This is the top half of a six-rotor drone's body and propeller guard; its edge meets the lower half 3 mm under the arms' plane, along lobes of 188 mm radius and openings of 158 mm round rotor centres 337.5 mm from the craft's axis, every 60° from 0°, where blades of 152.4 mm turn 16.5 mm above that plane. Arms of 17 mm diameter pass the openings' inner walls; a battery bay of 90 mm radius needs a flat seat 48 mm up, out to 99 mm, then a 13° slope under its lid, with M3 studs, 4.4 mm thick where they pass the skin (60, 180, 300°), and M4 plungers (50, 190, 310°) at 109 mm; an antenna lead passes at 163 mm (270°) and a 33 × 16 mm radial window at 217.5 mm (90°). Carbon strips of 10 × 0.5 mm are bonded behind the seam, along the rim and round each opening, with a flat 0.5 mm web between them, and make each ring a beam against a bump; six 1 mm ribs stand under the deck, midway between the arms. The 6.6 kg craft may bump walls at 0.5 m/s; 150 a year.

A cover over a metre wide, light and able to take knocks, at 150 a year: I form it from polycarbonate sheet over one raised tool, rout the openings and paint it. The finished wall is 0.65 mm.

All upright walls lean 5°, so that the skin leaves the tool. The lean also helps the blades: the gap is 5.6 mm at the seam and, on the side towards the bay, 7.3 mm at their height. At the outside the rounded rim ends 0.1 mm under the blades' plane. There it still keeps a flat wall 35.6 mm from the tips (188 − 152.4), but it doesn't screen them from a finger or a twig that comes in over the rim.

So thin a sheet is floppy when flat. The deck therefore falls in two cones, from 48 mm at the bay to 28 mm at 185 mm radius, and more gently outside. The outer rim is rounded with 12 mm and the ring edges with 6 mm.

The arm notches are 18.5 mm wide, 0.75 mm clear a side. Holes of 6 mm for the studs and 7 mm for the plungers leave room for the scatter of a formed sheet, and the antenna's lead has 12 mm for its plug.

The part in build123d (millimetres):

```python
"""Upper skin."""

import functools
import math
from build123d import *

ROTORS = 6
STEP = 360 / ROTORS
GAP = STEP / 2  # from an arm to the valley beside it
ROTOR_R = 337.5
SKIN = 0.65
DRAFT = 5
RING_R, RIM_R, VALLEY_R = 158, 188, 190
SEAM_Z, SEAM_GAP = -3, 0.2  # the adhesive fills the gap
LAND_R, LAND_Z = 99, 48  # flat seat of the dome's gasket
DECK = [(0, LAND_Z), (LAND_R, LAND_Z), (185, 28), (540, 15)]  # the crowned top: radius, height
DECK_BLENDS = (10, 300)
BELLY_Z = -51.3
BELLY = [(0, BELLY_Z), (128, BELLY_Z), (152, -19), (540, -16)]
BELLY_BLENDS = (14, 18)
RIM_EDGES, RING_EDGES = {1: 12, -1: 6}, {1: 6, -1: 6}  # edge radii of the upper and lower skin
HATCH_R = 90
NOTCH_D = 18.5  # where an arm passes the wall
DOME_TOP = 81
STUD_R, STUD_ANGLES = 109, (60, 180, 300)
STUD_HOLE_D = 6
DETENT_ANGLES = (50, 190, 310)
DETENT_HOLE_D = 7
CAP_Y = -163
CAP_LEAD_D = 12
SMA_Y = 226
SWITCH_Y = 209
PANEL_WINDOW = (33, 16)
UP = (Align.CENTER, Align.CENTER, Align.MIN)


def polar(r, angle):
    return r * math.cos(math.radians(angle)), r * math.sin(math.radians(angle))


def shifted(points, by):
    """A chain of straight lines, moved square to itself: up for a positive distance."""
    normals = [Vector(a[1] - b[1], b[0] - a[0]).normalized() for a, b in zip(points, points[1:])]
    pairs = zip([normals[0], *normals], [*normals, normals[-1]])
    return [(p[0] + m.X * by, p[1] + m.Y * by) for p, m in zip(points, ((a + b) / (1 + a.dot(b)) for a, b in pairs))]


def nearest(sketch, *points):
    return [min(sketch.vertices(), key=lambda v: math.dist((v.X, v.Y), p)) for p in points]


WALL_LEAN = math.tan(math.radians(DRAFT))


def shell_plan(inset):
    """Six lobes, and the valleys that blend them."""
    reach = polar(ROTOR_R, GAP)[0] + math.sqrt((RIM_R + VALLEY_R) ** 2 - (ROTOR_R / 2) ** 2)

    def blend(lobe, valley):
        centre = Vector(polar(ROTOR_R, lobe))
        return centre + (Vector(polar(reach, valley)) - centre).normalized() * (RIM_R - inset)

    with BuildSketch() as plan:
        with BuildLine():
            for a in (k * STEP for k in range(ROTORS)):
                ThreePointArc(blend(a, a - GAP), polar(ROTOR_R + RIM_R - inset, a), blend(a, a + GAP))
                ThreePointArc(blend(a, a + GAP), polar(reach - VALLEY_R - inset, a + GAP), blend(a + STEP, a + GAP))
        make_face()
    return plan.sketch


@functools.cache
def crown(side, inset=0.0):
    """All that lies under the deck (side 1) or over the belly (side -1), less inset."""
    line, blends = (DECK, DECK_BLENDS) if side > 0 else (BELLY, BELLY_BLENDS)
    line = shifted(line, -side * inset)
    with BuildPart() as body:
        with BuildSketch(Plane.XZ) as section:
            Polygon(*[*line, (line[-1][0], -side * 30), (0, -side * 30)][::-side], align=None)
            fillet(nearest(section, line[1]), blends[0] - inset)
            fillet(nearest(section, line[2]), blends[1] + inset)
        revolve(axis=Axis.Z)
    return body.part


@functools.cache
def skin_body(side, inset, past):
    """What a skin encloses, inset from its outside and carried past its rim."""
    depth, rim, wall = 70 + past, SEAM_Z + side * (SEAM_GAP / 2 - past), inset - past * WALL_LEAN
    away = lambda e: side * (e.center().Z - rim) > 1 and e.bounding_box().size.Z < 25 and e.length > 30
    with BuildPart() as body:
        extrude(Plane.XY.offset(rim) * shell_plan(wall), amount=depth, dir=(0, 0, side), taper=DRAFT)
        add(crown(side, inset), mode=Mode.INTERSECT)
        fillet([e for e in body.edges() if away(e) and math.hypot(e.center().X, e.center().Y) > ROTOR_R + 60], RIM_EDGES[side] - inset)
        with Locations(Location((0, 0, rim), (90 - 90 * side, 0, 0))), PolarLocations(ROTOR_R, ROTORS):
            Cone(RING_R + wall, RING_R + wall + depth * WALL_LEAN, depth, align=UP, mode=Mode.SUBTRACT)
        on_ring = lambda p: abs(min(math.dist((p.X, p.Y), polar(ROTOR_R, k * STEP)) for k in range(ROTORS)) - RING_R - wall) < 5
        fillet([e for e in body.edges() if all(on_ring(e @ t) and side * ((e @ t).Z - rim) > 1 for t in (0, 0.3, 0.7, 1))], RING_EDGES[side] - inset)
    return body.part


def arm_notches(side):
    with BuildPart() as notch:
        with BuildSketch(Plane.YZ.offset(ROTOR_R - RING_R)), Locations((0, side * SEAM_Z)):
            SlotCenterToCenter(-2 * SEAM_Z, NOTCH_D, rotation=90)
        extrude(amount=7, both=True)
    return [Rot(0, 0, k * STEP) * notch.part for k in range(ROTORS)]


with BuildPart() as skin:
    add(skin_body(1, 0, 0))
    add(skin_body(1, SKIN, 2), mode=Mode.SUBTRACT)
    add(arm_notches(1), mode=Mode.SUBTRACT)
    with BuildSketch():
        Circle(HATCH_R)
        with Locations(*[polar(STUD_R, a) for a in STUD_ANGLES]):
            Circle(STUD_HOLE_D / 2)
        with Locations(*[polar(STUD_R, a) for a in DETENT_ANGLES]):
            Circle(DETENT_HOLE_D / 2)
        with Locations((0, CAP_Y)):
            Circle(CAP_LEAD_D / 2)
        with Locations((0, (SMA_Y + SWITCH_Y) / 2)):
            SlotOverall(*PANEL_WINDOW, rotation=90)
    extrude(amount=DOME_TOP, mode=Mode.SUBTRACT)

result = skin.part
```
